- Job: hold the rear bearing of a direct-drive gimbal motor, close the motor's back and carry its circuit board.
- Datum: the housing's rear rim, z rearward.
- Housing: bore 70.05 mm, rim 83 mm across, four M2.5 threads on a 76.5 mm circle.
- Bearing: 17 × 30 × 7 mm, its front face at z = -7. A wave spring 1.4 mm high presses on its outer ring from behind.
- Windings end at z = -4.5. Three phase leads pass rearward 31 mm off the axis.
- Board: 68 mm across, on 3 mm spacers, with three M3 screws on a 58 mm circle. The shaft, 17 mm across, ends at z = 4, just short of the board.
- A cap with a 70 mm bore fits on behind, under the same four screws.
- Load: 440 N radially on the bearing for each g.
- 180 a year.

The bearing must run true to the housing, so its seat and the spigot that centres the shield are turned in one chucking. The spigot is 69.98 mm across. The bearing seat is 30.02 mm, a sliding fit that lets the wave spring push the outer ring forward. It is 8.4 mm deep, for bearing and spring, with a 1.6 mm lip behind.

I use 6061. A 4.5 mm disc joins seat and rim. Three curved windows, 14 mm wide, pass the phase leads and save mass. The spokes between them are 12 mm wide at their narrowest, so 440 N along a single spoke pulls it with 8 MPa. The bearing's middle lies 4.25 mm ahead of the disc's, which bends the spoke and adds 46 MPa. That makes 54 MPa for each g, under a quarter of the yield strength of 6061-T6. The board's M3 threads sit in the spokes.

The rim is 2 mm thick, clamped between housing and cap. A 1 mm step of 69.8 mm behind it centres the cap.

CAD program (OpenSCAD, mm):

```openscad
// End shield. The housing's rear rim is at z = 39.5; z runs rearward.

$fn = 180;

CAP_SCREW_CLEAR = 2.9;  // clearance hole
LEAD = 0.5;  // lead-in of bores and spigots
DRIVE_FLANGE = 83;
DRIVE_PCD = 76.5;
STATOR_D = 70;
REAR_D = 30;
REAR_B = 7;
REAR_Z = 32.5;
WAVE_H = 1.4;
HOUSING_L = 39.5;
SHIELD_Z = 38;
SHIELD_BACK = 42.5;
CAP_Z = 41.5;
CAP_BORE = 70;
DRIVE_BOARD_PCD = 58;
eps = 0.01;

spigot = STATOR_D - 0.02;
floor = REAR_Z + REAR_B + WAVE_H;

// A through hole down from z = 0.
module sink(d, depth) {
    translate([0, 0, -depth - eps])
        cylinder(d = d, h = depth + 2 * eps);
}

module ring_of(pcd, count = 4, start = 45) {
    for (k = [0 : count - 1])
        rotate(start + k * 360 / count)
            translate([pcd / 2, 0, 0])
                children();
}

function point(c) = [c[0] / 2, c[1]];
function toward(a, b, size) = a + size * (b - a) / norm(b - a);

// Half the section of a turned piece, from corners [diameter, z] or [diameter, z, chamfer].
module half_section(corners) {
    n = len(corners);
    polygon([
        for (i = [0 : n - 1])
            let (c = corners[i], p = point(c))
                each len(c) == 3
                    ? [toward(p, point(corners[(i + n - 1) % n]), c[2]),
                       toward(p, point(corners[(i + 1) % n]), c[2])]
                    : [p]
    ]);
}

// Points of an arc, without its last one.
function arc(centre, r, from, to) =
    let (n = ceil($fn * abs(to - from) / 360))
    [for (i = [0 : n - 1])
        let (a = from + (to - from) * i / n)
            centre + r * [cos(a), sin(a)]];

// A round-ended slot along an arc about the origin.
module slot_arc(r, start, size, width) {
    end = start + size;
    polygon(concat(
        arc([0, 0], r + width / 2, start, end),
        arc(r * [cos(end), sin(end)], width / 2, end, end + 180),
        arc([0, 0], r - width / 2, end, start),
        arc(r * [cos(start), sin(start)], width / 2, start + 180, start + 360)
    ));
}

difference() {
    rotate_extrude()
        half_section([
            [REAR_D + 0.02, REAR_Z, 0.3],
            [REAR_D + 5, REAR_Z, LEAD],
            [REAR_D + 5, SHIELD_Z],
            [spigot, SHIELD_Z, 0.3],
            [spigot, HOUSING_L],
            [DRIVE_FLANGE, HOUSING_L],
            [DRIVE_FLANGE, CAP_Z],
            [CAP_BORE - 0.2, CAP_Z],
            [CAP_BORE - 0.2, SHIELD_BACK, 0.3],
            [REAR_D - 5, SHIELD_BACK],
            [REAR_D - 5, floor],
            [REAR_D + 0.02, floor]
        ]);

    translate([0, 0, SHIELD_Z - eps])
        linear_extrude(SHIELD_BACK - SHIELD_Z + 2 * eps)
            for (k = [0 : 2])
                slot_arc(26, 120 * k - 30, 60, 14);

    translate([0, 0, CAP_Z])
        ring_of(DRIVE_PCD)
            sink(CAP_SCREW_CLEAR, CAP_Z - HOUSING_L);

    translate([0, 0, SHIELD_BACK])
        ring_of(DRIVE_BOARD_PCD, 3, 60)
            sink(3, SHIELD_BACK - SHIELD_Z);
}
```
